- Seats the shoulder bearing of a transfer arm on a cast aluminium base plate.
- Datum: the top of the plate's machined pad. In it is a recess 62 mm in diameter and 1 mm deep.
- Crossed roller bearing: 35 mm bore, 95 mm outside. The inner ring stands still and is 65.5 mm across; the outer ring turns and begins at 66.5 mm.
- The bearing's underside must lie 2 mm above the pad, so that the turning ring clears it.
- Eight M4 screws on a 45 mm circle come up through the plate into the inner ring's threads.
- Loads: an estimated 120 N m of tilting at full reach with a 10 kg pod, and at least 32 N m / 0.0573 m = 558 N of belt pull.
- The arm's straight path depends on the bearing being centred and level.
- Clean room, 20 to 25 °C. 300 a year.

This part has to do three things: centre the bearing, raise it, and pass the arm's moment into the plate. A stepped ring does all three, and its faces and diameters can be turned true to each other. I make it from 6061 and anodise it.

The flange is 61.96 mm across, a sliding fit in the recess. It is 3 mm thick: 1 mm lies in the recess and 2 mm lifts the bearing. It ends inside the 65.5 mm inner ring, more than 2 mm short of the ring that turns.

A spigot of 34.96 mm rises 3 mm into the bearing's bore, so the belt's pull can't shift the bearing if the screws settle. The 28 mm bore leaves it a wall of 3.5 mm.

Eight 4.5 mm holes let the screws clamp ring, shim and plate together. Tilting adds at most 4 x 120 / (8 x 0.045) = 1.3 kN to one screw.

The part in OpenSCAD (millimetres):

```openscad
// Shoulder shim. Sits in the base plate's recess, centres the bearing and lifts its outer ring clear.
// The top of the plate's pad lies at z = 12, and the recess's floor at z = 11.

$fn = 180;

BASE_PLATE_Z = [4, 12];
SHOULDER_BEARING_Z = 14;
RING_LAND = 62;
SPIGOT_H = 3;
SLIP = 0.04;
RING_BORE = 35;
RING_INNER_PCD = 45;
CLEARANCE = 4.5;  // M4
BORE = 28;
BORE_FILLET = 2;
LAND_CHAMFER = 0.3;
SPIGOT_CHAMFER = 0.5;
eps = 0.01;

low = BASE_PLATE_Z[1] - 1;
top = SHOULDER_BEARING_Z;

module profile() {
    bore_r = BORE / 2;
    land_r = (RING_LAND - SLIP) / 2;
    spigot_r = (RING_BORE - SLIP) / 2;
    spigot_top = top + SPIGOT_H;

    polygon(concat(
        // rounded lower edge of the bore
        [for (a = [180 : 5 : 270])
            [bore_r + BORE_FILLET * (1 + cos(a)), low + BORE_FILLET * (1 + sin(a))]],
        [
            [land_r - LAND_CHAMFER, low],
            [land_r, low + LAND_CHAMFER],
            [land_r, top - LAND_CHAMFER],
            [land_r - LAND_CHAMFER, top],
            [spigot_r, top],
            [spigot_r, spigot_top - SPIGOT_CHAMFER],
            [spigot_r - SPIGOT_CHAMFER, spigot_top],
            [bore_r + SPIGOT_CHAMFER, spigot_top],
            [bore_r, spigot_top - SPIGOT_CHAMFER]
        ]
    ));
}

module ring_screw_holes() {
    for (a = [0 : 45 : 315])
        rotate([0, 0, a])
            translate([RING_INNER_PCD / 2, 0, low - eps])
                cylinder(d = CLEARANCE, h = top - low + 2 * eps);
}

difference() {
    rotate_extrude() profile();
    ring_screw_holes();
}
```
